- Closes the top and right side of a slide-in server supply, and carries its latch.
- Datum: front lower left corner of the case; x right, y back, z up; mm. Case 68 wide, 185 long.
- Slot 68.6 × 41. A fan stands up to z 40.4 at x 1.7 to 41.7, y 1.8 to 29.8; the slot's mouth must not catch on it.
- Left wall: 0.8 thick, top at z 38; lugs 14 long at y 131 and 153 rise to z 39.8, each with a slot 10.5 long from z 38.
- Floor 0.8 thick, M2.5 screws from below at (63.2, 102.5 and 168.5).
- Front panel: y 0 to 0.8, up to z 38.8 from x 41.4 to 51.3. Front flange, top at z 38, thread at (56.4, 5.5). Grille threads on the right: y 180.6, z 14.6 and 30.7.
- Handle bracket's tongue: x 42.6 to 43.4, y 4 to 10; up to 40 N forward.
- Terminals, open to the right: y 0 to 35, up to z 30.6.
- Latch: two 2 mm rivets at y 40.7 and 47.9, z 31.5; catch y 6.5 to 14.5, z 35 to 37.5, moving sideways.
- 50,000 a year.

Top and right wall are one bend in 0.8 galvanised steel, from a progressive die. The lid slides in from the right: two tongues hook into the left wall's slots, and two tabs, 8.4 wide, land on the floor. Collars drawn in those tabs give the screws 1.6 of thread.

The top is notched for the fan. Behind the notch a strip 20 wide rises at 12° to z 40.4, level with the fan, so the slot's mouth rides up instead of catching. A slot, open toward the fan, takes the bracket's tongue, and its front edge shares the handle's pull.

The right wall is cut away up to z 31.5 for the terminals. The latch is riveted behind that opening and runs forward inside the strip above it. The catch's window runs through the bent corner, from y 5.5 to 15.2, so the catch can swing in freely. Rivets and screws are countersunk, since only 0.3 a side is free in the slot. The top also has a recess 0.3 deep for the label.

CAD program (FreeCAD, mm):

```python
"""Cover. Top and right wall in one stamping."""

import FreeCAD as App
import Part
from FreeCAD import Vector
from math import cos, radians, sin, tan

W, L, H = 68, 185, 38.8
T = 0.8  # sheet, and its inside bend radius
B = 2 * T  # outside bend radius
GAP = 0.25
NOTCH_X, NOTCH_Y = 42.2, 31.5  # the fan stands through floor and cover
FLANGE_X, FLANGE_SCREW = (52.5, 60.4), (56.4, 5.5)  # under the cover's front edge
WINDOW_Y, WINDOW_Z = 35.3, 31.5  # terminal window in the right wall
LUG_Y = (131, 153)
LUG_L = 14
TONGUE_L = 10
TAB_Y, TAB_L, TAB_SCREW_X = (102.5, 168.5), 8.4, 63.2  # the cover's tabs on the floor
GRILLE_SCREW_Y, GRILLE_SCREW_Z = 180.6, (14.6, 30.7)
CASE_THREAD, CASE_HOLE, COLLAR_H, SINK_DEPTH = 2.5, 2.7, 0.8, 0.6
RECESS_AT, RECESS_SIZE, RECESS_H = (31.6, 116), (53.4, 124), 0.3
RAMP_Y, RAMP_W, RAMP_ANGLE = 39.2, 20, 12  # leads the bay's mouth over the fan's rear edge
FAN_X = 21.7
FAN_Z = 20.4
FAN_S = 40
HANDLE_W = 2 * FAN_X
PLATE_TONGUE = (4, 10)
CATCH_Y = (6.5, 14.5)
CATCH_Z = 35
CATCH_WINDOW = (64.6, CATCH_Z - 0.5)  # its edges in the top and in the wall
RIVET_Y = (40.7, 47.9)
RIVET_Z = 31.5
RIVET_HOLE = 2.1


def outline(*corners):
    """A polygon; a corner given as (x, y, r) is rounded."""
    points = [Vector(c[0], c[1], 0) for c in corners]
    bends = []
    for i, corner in enumerate(corners):
        p = points[i]
        if len(corner) == 3:
            r = corner[2]
            u = (points[i - 1] - p).normalize()
            v = (points[(i + 1) % len(points)] - p).normalize()
            half = u.getAngle(v) / 2
            middle = p + (u + v).normalize() * (r / sin(half) - r)
            bends.append((p + u * (r / tan(half)), middle, p + v * (r / tan(half))))
        else:
            bends.append((p,))
    edges = []
    for i, bend in enumerate(bends):
        edges.append(Part.LineSegment(bends[i - 1][-1], bend[0]).toShape())
        if len(bend) == 3:
            edges.append(Part.Arc(*bend).toShape())
    return Part.Face(Part.Wire(edges))


def patch(x0, x1, y0, y1, r=0):
    return outline(*[(x, y, r) if r else (x, y) for x, y in ((x0, y0), (x1, y0), (x1, y1), (x0, y1))])


def flat(face, z=H - T, height=T):
    """A face drawn in x and y, extruded up from z."""
    return face.translated(Vector(0, 0, z)).extrude(Vector(0, 0, height))


def upright(face, x=W - T, width=T):
    """A face drawn in y and z, extruded to the right from x."""
    face.Placement = App.Placement(Vector(x, 0, 0), App.Rotation(Vector(1, 1, 1), 120))
    return face.extrude(Vector(width, 0, 0))


def elbow(y, z, length, up):
    """A quarter bend along the right edge, from +x to +z (up = 1) or to -z (up = -1)."""
    s = sin(radians(45))
    center = Vector(W - B, y, z)
    inner = [center + Vector(T * a, 0, up * T * b) for a, b in ((1, 0), (s, s), (0, 1))]
    outer = [center + Vector(B * a, 0, up * B * b) for a, b in ((1, 0), (s, s), (0, 1))]
    profile = Part.Wire([
        Part.LineSegment(inner[0], outer[0]).toShape(),
        Part.Arc(*outer).toShape(),
        Part.LineSegment(outer[2], inner[2]).toShape(),
        Part.Arc(inner[2], inner[1], inner[0]).toShape(),
    ])
    return Part.Face(profile).extrude(Vector(0, length, 0))


def recess(z):
    """The label recess, sunk from height z."""
    x, y = RECESS_AT
    dx, dy = RECESS_SIZE[0] / 2 + RECESS_H, RECESS_SIZE[1] / 2 + RECESS_H
    block = flat(patch(x - dx, x + dx, y - dy, y + dy, 1 + RECESS_H), z - RECESS_H, 2 * RECESS_H)
    bed = [e for e in block.Edges if e.BoundBox.ZMax < z - RECESS_H / 2]
    block = block.makeChamfer(RECESS_H, bed)
    # only the sloped part, up to the mouth
    return block.common(Part.makeBox(2 * dx + 2, 2 * dy + 2, RECESS_H + 1, Vector(x - dx - 1, y - dy - 1, z - RECESS_H - 1)))


def countersunk(at, inward, hole):
    """Cutter for a 90 degree countersunk hole."""
    r = hole / 2 + SINK_DEPTH
    return Part.makeCylinder(hole / 2, 4 * T, at, inward).fuse(Part.makeCone(r, 0, r, at, inward))


c0, c1 = CATCH_Y[0] - 1, CATCH_Y[1] + 0.7

# top
top = flat(
    outline((0, NOTCH_Y, 0.5), (NOTCH_X, NOTCH_Y, 1), (NOTCH_X, T + GAP, 0.5), (FLANGE_X[0] - 1, T + GAP, 0.4),
            (FLANGE_X[0] - 1, 0, 0.4), (W - B, 0), (W - B, L), (0, L, 0.5))
)
top = top.cut(flat(patch(NOTCH_X - 1, HANDLE_W + GAP, PLATE_TONGUE[0] - GAP, PLATE_TONGUE[1] + GAP)))
for y in LUG_Y:
    top = top.cut(flat(patch(0, T + GAP, y - LUG_L / 2 - GAP, y + LUG_L / 2 + GAP)))
    top = top.fuse(flat(patch(0, B, y - TONGUE_L / 2, y + TONGUE_L / 2)))
top = top.cut(flat(patch(FAN_X - RAMP_W / 2 - 1, FAN_X + RAMP_W / 2 + 1, NOTCH_Y - 1, RAMP_Y + 1, 0.4)))

# ramp
slope_y, slope_z = -cos(radians(RAMP_ANGLE)), sin(radians(RAMP_ANGLE))
crest_z = FAN_Z + FAN_S / 2
crest_y = RAMP_Y + slope_y * (crest_z - H) / slope_z
ramp = upright(
    outline((RAMP_Y + 1, H), (RAMP_Y, H, T), (crest_y, crest_z), (crest_y - T * slope_z, crest_z + T * slope_y),
            (RAMP_Y - T * tan(radians(RAMP_ANGLE / 2)), H - T, B), (RAMP_Y + 1, H - T)),
    FAN_X - RAMP_W / 2,
    RAMP_W,
)

# right wall
wall = upright(
    outline((0, H - B), (0, WINDOW_Z, 0.5), (WINDOW_Y, WINDOW_Z, 0.5), (WINDOW_Y, 1.2, 0.5), (41.5, 1.2, 0.4),
            (41.5, GAP, 0.4), (L, GAP, 0.5), (L, H - B))
)
for y in TAB_Y:
    wall = wall.cut(upright(patch(y - TAB_L / 2 - 1, y + TAB_L / 2 + 1, 0, T + B + 0.4)))
    wall = wall.fuse(upright(patch(y - TAB_L / 2, y + TAB_L / 2, T + B, 2 * B)))

cover = top.fuse(ramp).fuse(elbow(0, H - B, L, 1)).fuse(wall)
for y in TAB_Y:
    tab = flat(
        outline((W - B, y - TAB_L / 2), (W - B, y + TAB_L / 2),
                (TAB_SCREW_X - 3.3, y + TAB_L / 2, 1), (TAB_SCREW_X - 3.3, y - TAB_L / 2, 1)),
        T,
    )
    cover = cover.fuse(elbow(y - TAB_L / 2, T + B, TAB_L, -1)).fuse(tab)
cover = cover.removeSplitter()

# the catch's window, through the corner
cover = cover.cut(
    Part.makeBox(W - CATCH_WINDOW[0], c1 - c0, H - CATCH_WINDOW[1], Vector(CATCH_WINDOW[0], c0, CATCH_WINDOW[1]))
)

# label recess
cover = cover.fuse(recess(H - T)).cut(recess(H))

# countersunk case screws and rivets
cover = cover.cut(countersunk(Vector(*FLANGE_SCREW, H), Vector(0, 0, -1), CASE_HOLE))
for z in GRILLE_SCREW_Z:
    cover = cover.cut(countersunk(Vector(W, GRILLE_SCREW_Y, z), Vector(-1, 0, 0), CASE_HOLE))
for y in RIVET_Y:
    cover = cover.cut(countersunk(Vector(W, y, RIVET_Z), Vector(-1, 0, 0), RIVET_HOLE))

# collars drawn out of the tabs, and tapped
for y in TAB_Y:
    cover = cover.fuse(Part.makeCylinder((CASE_THREAD + T) / 2, COLLAR_H, Vector(TAB_SCREW_X, y, 2 * T)))
    cover = cover.cut(Part.makeCylinder(CASE_THREAD / 2, 4 * T, Vector(TAB_SCREW_X, y, 0)))

result = cover.removeSplitter()
Part.show(result)
```
